Inside a six-port patch panel module, the carrier supports a circuit board 15 mm behind a steel panel whose rear face is flat for 18 mm above and below the middle. From that face and the module's centre, six jacks at 15.65 mm pitch, 2 mm below the middle, pass through with bodies 14.3 x 16.6 mm that step up to 18 mm high 1.6 mm back; two 5.3 mm bosses pass at 49.5 mm either side; solder tails stand 1 mm forward of the board in rows 14.5 mm above and below the middle, in three groups of eight at 31.3 mm, 3.81 mm apart; and a cover's skirt comes down to 13.5 mm. Either row takes a 150 N tool blow, a jack may be pulled forward with 50 N, the next module is 110 mm away, V-0 is required, and 400,000 are made yearly.

The blow should go straight from the board to the steel, so the carrier is a tray 15 mm deep and 36 mm high, which just fills the flat of the steel. Besides the rim, six ribs reach in under each row to 11.8 mm from the middle and pass between the solder tails. A rib's top is about 0.96 x 4.8 mm, so one rib alone would see 150 / 4.6 = 33 MPa.

The floor is 1.5 mm thick, with an opening for each jack at 0.1 mm a side. A pulled jack closes a 0.1 mm gap and its steps then bear on this floor.

It is moulded in ABS V0 with 0.5 degrees of draft, and everything is formed by one straight core. Round seats clear the bosses by at least 0.2 mm and open toward the end jacks. The end walls stop at 13 mm, 0.5 mm below the cover's skirt.

The model, in CadQuery:

```python
"""Carrier. A tray on the frame's rear: its floor holds each jack, its rim and ribs bear the board."""

from math import radians, tan
import cadquery as cq

WALL = 1.5
RIB = 1.2
DRAFT = 0.5
SNUG = 0.1
PLAY = 0.2
PANEL_H = 43.5
MODULE_PITCH = 110
FLANGE_D = 13
BLOCK_PITCH = 31.3
PORTS, PORT_PITCH, PORT_Y = 6, BLOCK_PITCH / 2, -2  # off centre: a module goes together one way up only
OPEN_W = 11.9
LATCH_SLOTS = ((6.3, 1.5), (4.06, 3))
JACK_D = 23
JACK_R = 0.9
SIDE_T = 1.1
ROOM_TOP = 11.2
ROOM_FLOOR = -LATCH_SLOTS[1][1]
ROOM_H = ROOM_TOP - ROOM_FLOOR
JACK_W, JACK_H = OPEN_W + 2 * SIDE_T, ROOM_H + 2 * SIDE_T  # at the face
NOSE = 8  # the faces of bezel and jacks stand so far before z = 0
CARRIER_L, CARRIER_H, CARRIER_R, RIB_Y = MODULE_PITCH - 2 * PLAY, 36, 2, 11.8
LOBE_W = 5.7
SEAT_GAP = 3.8
BOARD_Z = JACK_D - NOSE
SCREW_PITCH = 99


def row(count, pitch):
    """Evenly spaced places about 0."""
    return [(i - (count - 1) / 2) * pitch for i in range(count)]


def level_forward(z):
    """A plane that looks toward the front, with y still up."""
    return cq.Plane(origin=(0, 0, z), xDir=(-1, 0, 0), normal=(0, 0, -1))


def flare(depth):
    """How much draft widens a section over this depth."""
    return 2 * depth * tan(radians(DRAFT))


def rounded_rect(width, height, radius):
    """A rectangle with round corners."""
    return cq.Sketch().rect(width, height).vertices().fillet(radius)


SCREW_AT = [(x, 0) for x in row(2, SCREW_PITCH)]


def port_openings(depth):
    """One opening for each jack, snug at this depth behind the jack's face."""
    opening = rounded_rect(JACK_W + flare(depth) + 2 * SNUG, JACK_H + flare(depth) + 2 * SNUG, JACK_R - PLAY)
    return cq.Workplane("XY", origin=(0, PORT_Y, 0)).rarray(PORT_PITCH, 1, PORTS, 1).placeSketch(opening)


rib_top = RIB - flare(BOARD_Z - WALL)
pocket_l, pocket_h = CARRIER_L - 2 * WALL + PLAY, CARRIER_H - 2 * WALL + PLAY

carrier = (
    cq.Workplane("XY")
    .placeSketch(rounded_rect(CARRIER_L, CARRIER_H, CARRIER_R))
    .extrude(BOARD_Z, taper=DRAFT)
)

# pockets, leaving ribs beside the screws and under both rows, between the tails
middle_pocket = (
    cq.Sketch()
    .rect(SCREW_PITCH - rib_top, pocket_h)
    .rarray(PORT_PITCH, CARRIER_H, PORTS, 2)
    .slot(CARRIER_H - 2 * RIB_Y - rib_top, rib_top, angle=90, mode="s")
    .reset()
    .vertices(">Y or <Y")
    .fillet(CARRIER_R / 2)
)
end_pocket = rounded_rect((pocket_l - SCREW_PITCH - rib_top) / 2, pocket_h, CARRIER_R / 2)
end_pocket_at = [(x, 0) for x in row(2, (pocket_l + SCREW_PITCH + rib_top) / 2)]
carrier = carrier.cut(
    cq.Workplane(level_forward(BOARD_Z))
    .placeSketch(middle_pocket)
    .extrude(BOARD_Z - WALL, taper=DRAFT)
).cut(
    cq.Workplane(level_forward(BOARD_Z))
    .pushPoints(end_pocket_at)
    .placeSketch(end_pocket)
    .extrude(BOARD_Z - WALL, taper=DRAFT)
)
carrier = carrier.edges().filter(lambda e: abs(e.Center().z - WALL) < PLAY).fillet(WALL / 2)

carrier = carrier.cut(port_openings(NOSE + WALL).extrude(2 * WALL))

# seats round the bezel's bosses, open toward the end jacks
seats = (
    cq.Sketch()
    .push(SCREW_AT)
    .circle((LOBE_W + flare(BOARD_Z)) / 2)
    .reset()
    .push([(x, 0) for x in row(2, SCREW_PITCH - LOBE_W)])
    .rect(LOBE_W, SEAT_GAP)
    .reset()
    .clean()
)
carrier = carrier.cut(
    cq.Workplane(level_forward(BOARD_Z)).placeSketch(seats).extrude(BOARD_Z + WALL, taper=DRAFT)
)

# the end walls stop under the cover's skirt
carrier = carrier.cut(
    cq.Workplane(level_forward(BOARD_Z))
    .pushPoints([(x, 0) for x in row(2, CARRIER_L)])
    .rect(2 * (WALL + CARRIER_R / 2), PANEL_H)
    .extrude(BOARD_Z - FLANGE_D, taper=DRAFT)
)

result = carrier
```
